A round toy remote stows its charging lead in a pocket at one edge, and a child opens this cover to take it out. Datum: the remote's axis and the outer face of its back; z inward, mm.
- The pocket is the part of the drum beyond y = −23.5, from z = 0 to a floor at z = 16.4. The drum's radius is 35 at the back and grows slightly inward. The cover completes its outside.
- Inside lie a plug 5 thick and 21 long, at y = −26, z = 8, and a folded lead beside it.
- The pocket's floor is 1.3 thick. It has slots at x = ±18, 4.8 wide, from y = −24.1 to −26.2, and a hole 4.2 x 1.5 at (0, −32.8).
- A bead of 36.2 radius runs round the remote above the floor.
- Opens by fingernail at about 5 N, without tools, thousands of times.
- 100,000 a year.

Frequent opening without tools calls for a snap fit, and ABS is tough enough for it at modest strain. The cover is a 1.5 mm shell that carries on the drum's outside.

Two latches rise from its back wall through the slots. Each has a 0.7 mm barb with a 30 degree back, which lets go at a pull. A 60 degree back would lock: ABS on ABS has a friction of about 0.6, and 0.6 x tan 60° = 1.04, which is over 1. At 30 degrees, a latch bends aside at about 2300 x 4.4 x 1.4³ x 0.7 / (4 x 11.4³) = 3.3 N and lets go at 3.3 x (0.6 + 0.58) / (1 - 0.6 x 0.58) = 6 N. The tab lifts one latch at a time, with 6 x 36 / 43 = 5 N; the 5 N and the latches' life are to be tested. The barb's front slopes at 42 degrees, so a latch closes at 3.3 x (0.6 + 0.89) / (1 - 0.6 x 0.89) = 11 N, a push of the thumb. A gusset stiffens the first 6 mm. The remaining 11.4 mm, 1.5 mm thick at the gusset and 1.15 mm just below the barb, bends by 0.7 mm, a strain of at most 1.5 x 1.5 x 0.7 / 11.4² = 1.2%.

Both barbs catch in the same direction, so the cover could shift and free them. A peg of 4 x 1.3 mm in the middle hole prevents that. It is 4 mm long with a chamfered end, slightly longer than the latches, so it finds its hole first and guides them.

A small tab reaches 1.3 mm past the bead for the fingernail.

The part in CadQuery (millimetres):

```python
"""Lead cover. Z runs inward along the remote's axis, and the back's outer face is at Z = -29."""

import math
import cadquery as cq

DRAFT = 0.7
REMOTE_R = 35
SEAM_R = 35.4
BEAD_R = 36.2
REMOTE_EDGE = 0.8
SEAM_Z, BACK_Z, REMOTE_WALL = -9, -29, 1.5
BAY_Y = 22.2
BAY_Z = -12.6
BAY_WALL = 1.3
DOOR_Z = BACK_Z + REMOTE_WALL
LEAD_Y, LATCH_X, LATCH_W, LATCH_BARB, LATCH_BACK, LATCH_GUSSET, NAIL_TAB = -(BAY_Y + BAY_WALL), 18, 4.6, 0.7, 30, 6, -47  # barbs with 60 degree backs would lock
COVER_KEY_Y, COVER_KEY, COVER_KEY_L = -32.8, (4, 1.3), 4  # the peg that enters first and keeps the latches engaged


def drafted(z0, z1):
    return abs(z1 - z0) * math.tan(math.radians(DRAFT))


def faceted(sections):
    """A flat-sided body through outlines whose edges are parallel."""
    sides = [(a[k - 1], a[k], b[k], b[k - 1]) for a, b in zip(sections, sections[1:]) for k in range(len(a))]
    faces = [
        cq.Face.makeFromWires(cq.Wire.makePolygon([cq.Vector(*p) for p in corners], close=True))
        for corners in (sections[0], *sides, sections[-1])
    ]
    return cq.Workplane(obj=cq.Solid.makeSolid(cq.Shell.makeShell(faces)))


def remote_drum(wall=0):
    """The back's outside, or the room that far inside it."""
    return (
        cq.Workplane("XZ")
        .polyline([(0, SEAM_Z), (SEAM_R - wall, SEAM_Z), (REMOTE_R - wall, BACK_Z + wall), (0, BACK_Z + wall)])
        .close()
        .revolve(360, (0, 0), (0, 1))
        .faces("<Z")
        .edges()
        .fillet(REMOTE_EDGE / (1 + wall))
    )


LATCH_Y = LEAD_Y - 0.6  # the slots' edge, which the barbs' backs lie on
BARB_Z = BAY_Z + BAY_WALL + LATCH_BARB / math.tan(math.radians(LATCH_BACK))

floor, edge = BAY_Z + BAY_WALL, LEAD_Y - 0.1
segment = (
    cq.Workplane("YZ")
    .polyline([(-2 * REMOTE_R, BACK_Z), (edge + drafted(BACK_Z, BAY_Z), BACK_Z), (edge, BAY_Z), (-2 * REMOTE_R, BAY_Z)])
    .close()
    .extrude(REMOTE_R, both=True)
)
cover = remote_drum().cut(remote_drum(REMOTE_WALL)).intersect(segment)

nail_tab = (
    cq.Workplane("XZ")
    .moveTo(REMOTE_R - 0.5, BAY_Z - 2)
    .rect(BEAD_R + 1.3 - (REMOTE_R - 0.5), 2, centered=False)
    .revolve(5, (0, 0), (0, 1))
    .rotate((0, 0, 0), (0, 0, 1), NAIL_TAB - 5 / 2)
)
cover = cover.union(nail_tab)

key_pad = (
    cq.Workplane("XY", origin=(0, COVER_KEY_Y - 0.3, DOOR_Z))
    .rect(COVER_KEY[0] + 0.6, COVER_KEY[1] + 1.2)
    .extrude(BAY_Z - DOOR_Z, taper=DRAFT)
)
cover = cover.union(key_pad)
w, l = (size / 2 for size in COVER_KEY)
sections = [(BAY_Z, 0, 0), (BAY_Z + COVER_KEY_L - 1, 0.03, 0.03), (BAY_Z + COVER_KEY_L, 0.7, 0.35)]
cover = cover.union(
    faceted([[(u * (w - a), COVER_KEY_Y + v * (l - b), z) for u, v in ((-1, -1), (1, -1), (1, 1), (-1, 1))] for z, a, b in sections])
)

for x in (-LATCH_X, LATCH_X):  # latches
    slot = cq.Workplane("XY", origin=(x, LATCH_Y - 0.25, BACK_Z)).box(
        LATCH_W, LEAD_Y + 1 - (LATCH_Y - 0.25), REMOTE_WALL, centered=(True, False, False)
    )
    lean = drafted(DOOR_Z, floor)
    sections = [(DOOR_Z, 0, -1.95, -0.25), (floor, lean, -1.15, 0), (BARB_Z, lean + 0.01, -1.14, LATCH_BARB), (floor + 2.5, lean + 0.05, -1.1, -0.45)]
    latch = faceted([[(x + u * (LATCH_W / 2 - narrow), LATCH_Y + v, z) for u, v in ((-1, back), (1, back), (1, front), (-1, front))] for z, narrow, back, front in sections])
    sections = [(DOOR_Z, 0.6, -3.6), (DOOR_Z + LATCH_GUSSET, 0.5, -1.6)]
    gusset = faceted([[(x + u * half, LATCH_Y + v, z) for u, v in ((-1, back), (1, back), (1, -1), (-1, -1))] for z, half, back in sections])
    cover = cover.cut(slot).union(latch).union(gusset)

result = cover
```
